- Carries the exhaust seat of a miniature pilot valve, facing the supply seat. Heights count up from the supply seat.
- Poppet: rubber, 2.4 mm wide, 1.5 mm thick. It must move 0.12 mm between the seats, though moulded parts vary by a good share of that.
- Stem: 0.3 mm wire, rising from the poppet through the exhaust opening.
- The supply opening is 0.4 mm wide; venting should have as much area.
- Pilot body, glass-filled PBT: a round recess 5.0 mm wide from 1.62 to 3.9, and 5.2 mm above that. Output air leaves sideways at 2.2.
- The armature comes down to 4.5.
- Air at 7 bar pushes the insert up with 15 N.
- 200,000 a year.

No moulding tolerance will hold 0.12 mm across two parts, so the depth is set in assembly. The insert is moulded in the same PBT as the pilot body. Its 5.2 mm rim melts into the 5.0 mm recess by ultrasonic welding, and sinks until a gauge reads the right lift. The weld also seals the rim and holds the 15 N.

The exhaust opening is 0.5 mm. With the 0.3 mm stem inside it, 0.126 mm² stays free, the same as the 0.4 mm supply opening. A land 0.05 mm wide round it forms the seat, 1.62 mm above the supply seat.

Behind the seat the nose widens as a cone to 2.2 mm, then to 2.6 mm at the rim. That leaves a ring of room in the recess for the output air. The top lies at 4.1, 0.4 mm below the armature.

The part in CadQuery (millimetres):

```python
"""Seat insert. Carries the exhaust seat; it sinks into its shear joint to a gauged depth, which sets the poppet's lift. Z = 0 lies 7.3 mm below the supply seat."""

import cadquery as cq

LIFT = 0.12
SEAT_Z = 7.3
EXHAUST_D = 0.5
SEAT_LAND = 0.05
POPPET_T = 1.5
INSERT_D = 5.2
INSERT_Z = (10.5, 11.4)
EXHAUST_Z = SEAT_Z + POPPET_T + LIFT


def turned(profile):
    """A solid of revolution about Z from (radius, height) corners."""
    return cq.Workplane("XZ").polyline(profile).close().revolve(360, (0, 0), (0, 1))


way, (under, top) = EXHAUST_D / 2, INSERT_Z

result = turned([
    (way, EXHAUST_Z),
    (way + SEAT_LAND, EXHAUST_Z),
    (1.1, EXHAUST_Z + 0.6),
    (1.3, under),
    (INSERT_D / 2, under),
    (INSERT_D / 2, top),
    (way + 0.2, top),
])
```
